Behind each thigh of a walking exoskeleton, a flat support passes the hip drive's push to a padded strap. It hangs on an aluminium band, 35 high and 9.53 thick, that runs across behind it. The band has a row of five 5.5 holes, 15 apart, at mid-height; this row is the datum. The support must be settable in three places, 15 apart, to suit the pelvis. In front, the padding is flat over a width of 54, and the strap lies from 8 to 86 below the datum. A webbing loop 38 wide, centred 41 below the datum, passes round the support. The hip's peak of 90 N m, acting 132 below its axis, gives 680 N. Nothing hard may stand out toward the leg. 200 are needed a year.

Two threaded holes 30 apart pick up every second hole of the band, which gives the three settings. They are M5, and the screws come from behind. An M5 x 16 goes 6.5 into the part and stops 3 short of the front face, so nothing stands out on the thigh side. That asks for thick plate, and I use the band's own 9.53 in 5052.

The width is 56, to match the flat of the padding. The webbing reaches 60 below the datum, so the plate goes to 65. I make it as high above, 130 in all, so it has no wrong way up and suits both legs. If the strap's whole 680 N bears on the lower half, about 570 N acts below the band at a mean lever of 24: 13.5 N m, or 16 MPa. The pull is worse: when the hip drives the thigh back, the webbing loop draws the plate off the band with up to 680 N, 41 below the screws. That is 28 N m on the 46 of width left between and beside the holes, or 40 MPa, which 5052 still bears easily. The plate then pries on the band's upper edge, and each screw takes about 1.1 kN, well within 6.5 of M5 thread. The corners are R14, for the webbing and for hands. It is laser-cut, drilled, tapped, tumbled and anodised.

The part in FreeCAD (millimetres):

```python
"""Thigh paddle."""

import FreeCAD as App
import Part
from FreeCAD import Vector

T95 = 9.53
PADDLE_W = 56
Z = Vector(0, 0, 1)


def drill(shape, spots, face, d, depth):
    """Holes that start at the spots, in a face that looks along `face`."""
    holes = [Part.makeCylinder(d / 2, depth, Vector(*p), -face) for p in spots]
    return shape.cut(holes)


def panel(w, h, r, t):
    box = Part.makeBox(w, h, t, Vector(-w / 2, -h / 2, 0))
    corners = [
        e for e in box.Edges
        if abs(e.BoundBox.ZLength - t) < 0.01
        and e.BoundBox.XLength < 0.01
        and e.BoundBox.YLength < 0.01
    ]
    return box.makeFillet(r, corners)


PADDLE_H = 130
PADDLE_PITCH = 15

part = panel(PADDLE_W, PADDLE_H, 14, T95)
part = drill(part, [(s * PADDLE_PITCH, 0, T95) for s in (-1, 1)], Z, 5, T95)

result = part
Part.show(result)
```
